- Housing of the spring unit that balances a robot's lower arm; it rocks on two trunnion pins.
- Datum: where the trunnion axis crosses the drum's axis; x forward (mm).
- Pins: Ø50.07 feet, pressed in, reaching from 123 to 155 to each side. The turret's ears begin at 159.
- Springs: Ø230 outside, pushing forward on a head with up to 22.5 kN. Head: seat at x 262, spigot Ø243.9 × 6, eight holes for M12 on Ø272.
- A Ø232 plate behind the springs travels inside, from x −195 forward.
- Rear: a jacking screw must reach the plate. A cover with spigot Ø69.9 × 4 and four M6 on Ø108 seats at x −228.
- The unit weighs about 135 kg and is hoisted into place.
- Dust and splashes; 300 a year.

Spring force runs from the head back to the trunnions, so the front half of the shell is in tension. With a 14 mm wall that is 22.5 kN / 12,600 mm² = 1.8 MPa. Casting sets the wall, not strength.

What needs metal is the pins' hold. Round the trunnions the inside narrows from 272 to 240 mm, which still clears the plate by 4 mm all round, and bosses stand out to 155 mm. Each pin is held over nearly all of its 32 mm foot. The mouth is drawn in as well, to give the M12 threads a broad ring.

Ductile iron, sand-cast mouth up over one core, forms this in one piece. A welded tube would need thick rings let in at both places. The ends are turned and the trunnion seats bored. The 70 mm rear opening admits the jacking screw, and an M12 thread on a pad takes a lifting eye.

That pad sits at the top, at x 0, y 0, z 156, so the hoisted unit hangs with its trunnion axis level and its bores line up with the turret's ears. With the pad 42° round from there, the axis would slope by 42°. The narrowed inside leaves 36 mm of metal under the pad's face, and the thread's hole ends 32 mm down.

CAD program (build123d, mm):

```python
"""Balancer drum."""

import math
from collections import namedtuple
from functools import cache
from build123d import *

FRONT, BACK, LEFT, RIGHT, UP, DOWN = (1, 0, 0), (-1, 0, 0), (0, 1, 0), (0, -1, 0), (0, 0, 1), (0, 0, -1)
G_EIGHTH, G_QUARTER = 9.728, 13.157  # pipe threads G1/8 and G1/4
PITCH = {3: 0.5, 4: 0.7, 5: 0.8, 6: 1, 8: 1.25, 10: 1.5, 12: 1.75, 16: 2, 20: 2.5, G_EIGHTH: 0.907, G_QUARTER: 1.337}
LEAD_IN = 0.8  # chamfer at the mouth of each seat
STEP_LEAD_IN = (1, 1.73)  # across and along the 30 degree chamfer that leads a seal or O-ring into a deeper step
LIP = 3  # the shoulder that a seal is pressed against
Holes = namedtuple("Holes", "places d depth kind", defaults=["drill"])  # kind: drill, tap, ream or flat
Seat = namedtuple("Seat", "place face steps blind", defaults=[False])  # a round machined face, and the (diameter, depth) of each step of its bore


def polar(radius, angle):
    return radius * math.cos(math.radians(angle)), radius * math.sin(math.radians(angle))


def on(way, x=0, y=0, z=0):
    """A place on a face that looks that way: its z points out of the metal."""
    return Plane((x, y, z), x_dir=LEFT if way in (FRONT, BACK) else FRONT, z_dir=way).location


def side(way, point, y):
    """A place on a left or right face, at a point of the side view."""
    return on(way, point[0], y, point[1])


def ring(place, radius, angles, z=0):
    return [place * Pos(*polar(radius, a), z) for a in angles]


def spaced(count, first=0):
    return [first + 360 * k / count for k in range(count)]


def outline(corners, inset=0):
    """A face through corners (u, v) or (u, v, radius), drawn in by inset."""
    points = [Vector(c[0], c[1]) for c in corners]
    hand = math.copysign(1, sum(a.cross(b).Z for a, b in zip(points, points[1:] + points[:1])))
    if hand < 0:
        return outline(corners[::-1], inset)
    arcs = []
    for k, corner in enumerate(corners):
        come, go = (points[k] - points[k - 1]).normalized(), (points[(k + 1) % len(points)] - points[k]).normalized()
        turn = math.atan2(come.cross(go).Z, come.dot(go))
        inward = Vector(UP).cross(come + go).normalized()
        tip = points[k] + inward * (inset / math.cos(turn / 2))
        radius = max(corner[2] - math.copysign(1, turn) * inset, 3) if len(corner) > 2 and corner[2] else 0
        leg, rise = radius * abs(math.tan(turn / 2)), math.copysign(radius / math.cos(turn / 2) - radius, turn)
        arcs.append((tip - come * leg, tip + inward * rise, tip + go * leg))
    edges = []
    for arc, following in zip(arcs, arcs[1:] + arcs[:1]):
        if arc[0] != arc[2]:
            edges.append(Edge.make_three_point_arc(*arc))
        edges.append(Edge.make_line(arc[2], following[0]))
    return Face(Wire(edges))


def slab(face, place, thickness, edge=0, draft=0):
    """A plate behind a place, with rounded edges; with draft it is widest at half its thickness."""
    with BuildPart() as plate:
        if draft:
            extrude(face.moved(Pos(0, 0, -thickness / 2)), thickness / 2, both=True, taper=draft)
        else:
            extrude(face, thickness, dir=DOWN)
        if edge:
            levels = plate.edges().group_by(Axis.Z)
            fillet(levels[0] + levels[-1], edge)
    return plate.part.moved(place)


def oblong(u0, u1, v0, v1, radius=0):
    return [(u0, v0, radius), (u1, v0, radius), (u1, v1, radius), (u0, v1, radius)]


def boss(place, radius, length, edge=0):
    """A cylinder behind a place; small edges are chamfered, large ones rounded."""
    with BuildPart() as hub:
        Cylinder(radius, length, align=(Align.CENTER, Align.CENTER, Align.MAX))
        rims = hub.edges().filter_by(GeomType.CIRCLE)
        if edge > 6:
            fillet(rims, edge)
        elif edge:
            chamfer(rims, 0.6 * edge)
    return hub.part.moved(place)


def chamfered(profile):
    """The corners (r, z) of a turned profile; a third figure is a chamfer."""
    points = []
    for k, (r, z, *size) in enumerate(profile):
        for other in (profile[k - 1], profile[(k + 1) % len(profile)]) if size else ():
            share = size[0] / math.dist((r, z), other[:2])
            points.append((r + (other[0] - r) * share, z + (other[1] - z) * share))
        if not size:
            points.append((r, z))
    return points


def half_section(profile):
    return Face(Wire.make_polygon([(r, 0, z) for r, z in chamfered(profile)]))


def drilled_depth(holes):
    """How deep the drill's full diameter goes."""
    return holes.depth + {"tap": 3 * PITCH.get(holes.d, 0), "ream": 0.5}.get(holes.kind, 0)


def drill_size(holes):
    return round(holes.d - {"tap": PITCH.get(holes.d, 0) - 0.01, "ream": 0.2 if holes.d <= 13 else 0.5}.get(holes.kind, 0), 1)


def drilled(holes):
    """The metal that a pattern of holes takes away."""
    core, deep = drill_size(holes) / 2, drilled_depth(holes)
    point = 0 if holes.kind == "flat" else core / math.tan(math.radians(59))
    profile = [(0, 0), (holes.d / 2, 0), (holes.d / 2, -holes.depth), (core, -holes.depth), (core, -deep), (0, -deep - point)]
    tool = Solid.revolve(half_section(list(dict.fromkeys(profile))), 360, Axis.Z)
    return [tool.moved(place) for place in holes.places]


def inner_mouths(seat):
    """The (diameter, depth) at which each deeper step of a seat begins, but for a mere lip."""
    return [(d, top) for (_, top), (d, depth) in zip(seat.steps, seat.steps[1:]) if depth - top > 3 * LIP]


def bored(seat):
    """The metal that a stepped bore with its lead-ins takes away."""
    mouth = seat.steps[0][0] / 2 + LEAD_IN
    profile, top = [(0, 1), (mouth + 1, 1)], LEAD_IN
    for d, depth in seat.steps:
        start = [(d / 2 + STEP_LEAD_IN[0], -top), (d / 2, -top - STEP_LEAD_IN[1])] if (d, top) in inner_mouths(seat) else [(d / 2, -top)]
        profile, top = profile + [*start, (d / 2, -depth)], depth
    return Solid.revolve(half_section(profile + [(0, -top)]), 360, Axis.Z).moved(seat.place)


def drill(*patterns, seats=()):
    """Cuts patterns of holes, and seats, into the piece that is being built."""
    tools = [tool for holes in patterns for tool in drilled(holes)] + [bored(seat) for seat in seats if seat.steps]
    if tools:
        add(tools, mode=Mode.SUBTRACT)


Pivot = namedtuple("Pivot", "name bearing bore od width cup seal_d seal_od seal_w wall seat radius screw circle")
FORK_PIVOT = Pivot("Fork", "30210", 50, 90, 21.75, 17, 60, 80, 8, 40, 28, 63, 6, 54)
DRUM_HUB = 155


def both_sides(point, half, middle=0):
    return [side(LEFT, point, middle + half), side(RIGHT, point, middle - half)]


DRUM_RADIUS, DRUM_WALL, DRUM_BACK, DRUM_FRONT, DRUM_MOUTH = 150, 14, -228, 262, 122
DRUM_SCREW_CIRCLE, END_COVER_CIRCLE = 136, 54
DRUM_SEATS = [Seat(p, 84, [(FORK_PIVOT.bore, 38)]) for p in both_sides((0, 0), DRUM_HUB)]
DRUM_ENDS = [Seat(on(FRONT, x=DRUM_FRONT), 2 * DRUM_RADIUS, [(2 * DRUM_MOUTH, 45)]), Seat(on(BACK, x=DRUM_BACK), 136, [(70, 30)])]
DRUM_HOLES = [Holes(ring(DRUM_ENDS[0].place, DRUM_SCREW_CIRCLE, spaced(8, 22.5)), 12, 24, "tap"), Holes(ring(DRUM_ENDS[1].place, END_COVER_CIRCLE, spaced(4, 45)), 6, 13, "tap"),
              Holes([on(UP, z=DRUM_RADIUS + 6)], 12, 24, "tap")]


@cache
def balancer_drum_skin():
    with BuildPart() as drum:
        revolve(outline([(DRUM_BACK, 0), (DRUM_BACK, 66), (DRUM_BACK + 3, 68), (DRUM_BACK + 14, DRUM_RADIUS, 26), (DRUM_FRONT, DRUM_RADIUS), (DRUM_FRONT, 0)]), Axis.X)
        add(boss(on(LEFT, y=DRUM_HUB), 41, 2 * DRUM_HUB, 1.5))
        add(slab(outline(oblong(-24, 24, -38, 38, 8)), DRUM_HOLES[2].places[0], 18, 2))  # lifting pad, at the top so that the trunnions hang level
    return drum.part


@cache
def balancer_drum_core():
    room = DRUM_RADIUS - DRUM_WALL
    with BuildPart() as core:
        revolve(outline([(DRUM_BACK - 20, 0), (DRUM_BACK - 20, 32), (DRUM_BACK + 24, 32), (DRUM_BACK + 30, room, 14), (-70, room, 20), (-45, DRUM_MOUTH - 2, 20), (45, DRUM_MOUTH - 2, 20),
                         (70, room, 20), (DRUM_FRONT - 62, room, 15), (DRUM_FRONT - 38, DRUM_MOUTH - 3), (DRUM_FRONT + 20, DRUM_MOUTH - 3), (DRUM_FRONT + 20, 0)]), Axis.X)
    return core.part


skin = balancer_drum_skin()
core = balancer_drum_core()
seats = DRUM_SEATS + DRUM_ENDS
patterns = DRUM_HOLES

with BuildPart() as casting:
    add(skin)
    if core:
        add(core, mode=Mode.SUBTRACT)
    drill(*patterns, seats=seats)

result = casting.part
```
